This is the doctor blade of a tape caster: it levels ceramic slip on glass into a tape 152.4 mm wide. It slides up and down in two facing channels, each 6.5 mm wide and 2 mm deep, whose floors are 156.4 mm apart. Two micrometer spindles press on its top edge, 44 mm either side of the middle. With the blade on the glass their tips are 15.4 mm above the glass, and they must then read zero. An M3 rod screws into the top at the middle and pulls the blade up with up to 11 N. The blade rises at most 6.5 mm, and a bar crosses 23.9 mm above the glass. Slip with hard powder passes under it at up to 25 mm/s, and it is washed in water. One per machine, 50 a year.

Hard powder wears the edge and water rusts plain steel, so I choose 420 stainless, which can be hardened. The blade is milled from flat, hardened along its edge, then ground on the land and back.

The channels and spindles set the outside: 6.35 mm thick for 0.15 mm of play, 156 mm long for 0.4 mm, and 15.4 mm high so that both micrometers read zero on the glass. The small end play also lets one side be set slightly higher than the other. Raised fully, the top edge stands 21.9 mm up, 2 mm below the bar.

Underneath, a flat land 2.5 mm wide leads and sets the film. Behind it a 45° bevel, 3.85 mm high, turns away so that the tape parts cleanly. The M3 hole is 7 mm deep from the top, well above the edge. Pulled at the middle by 11 N between the spindles, the blade bends less than 0.001 mm.

The model, in build123d:

```python
"""Blade. A flat land leads; the bevel behind it lets the tape go."""

from build123d import *

GLASS_Z = 36
GLASS_T = 6
GLASS_TOP = GLASS_Z + GLASS_T
CARRIAGE_TOP = 50
ARM = 25.4
CAST_W = 152.4
HEAD_H = CARRIAGE_TOP + ARM - GLASS_TOP
BLADE_T = 6.35
BLADE_LAND = 2.5
CHANNEL = 2
STEM_L, SPINDLE_OUT = 9, 9  # at a reading of zero
BLADE_L, BLADE_H = CAST_W + 2 * CHANNEL - 0.4, HEAD_H - STEM_L - SPINDLE_OUT
ROD_STUD = 6
UP = (0, 0, 1)
DOWN = (0, 0, -1)
RIGHT = (1, 0, 0)
BACK = (0, 1, 0)
ON_BASE = (Align.CENTER, Align.CENTER, Align.MIN)
CUT = Mode.SUBTRACT


def drilled(d, at, along, depth, **more):
    return dict(d=d, at=at, along=along, depth=depth, **more)


def tapped(m, at, along, depth, blind=False):
    return drilled(m, at, along, depth, tap=m, blind=blind)


BLADE_HOLES = [tapped(3, (0, 0, BLADE_H), DOWN, ROD_STUD + 1, blind=True)]


def at(point, out=UP):
    """A place whose z axis points out."""
    return Location(Plane(origin=point, x_dir=BACK if out[0] else RIGHT, z_dir=out))


def outline(points, plane=Plane.XY, corner=0):
    with BuildSketch(plane) as sketch:
        with BuildLine():
            Polyline(*points, close=True)
        make_face()
        if corner:
            fillet(sketch.vertices(), corner)
    return sketch.sketch


def drill(holes):
    for hole in holes:
        with Locations(at(hole["at"], hole["along"])):
            Cylinder(hole["d"] / 2, hole["depth"], align=ON_BASE, mode=CUT)
            if "countersink" in hole:
                Cone(hole["countersink"] / 2, 1, hole["countersink"] / 2 - 1, align=ON_BASE, mode=CUT)


half, bevel = BLADE_T / 2, BLADE_T - BLADE_LAND
with BuildPart() as part:
    section = outline([(half - BLADE_LAND, 0), (half, 0), (half, BLADE_H), (-half, BLADE_H), (-half, bevel)], Plane.XZ)
    extrude(section, BLADE_L / 2, both=True)
    drill(BLADE_HOLES)

result = part.part
```
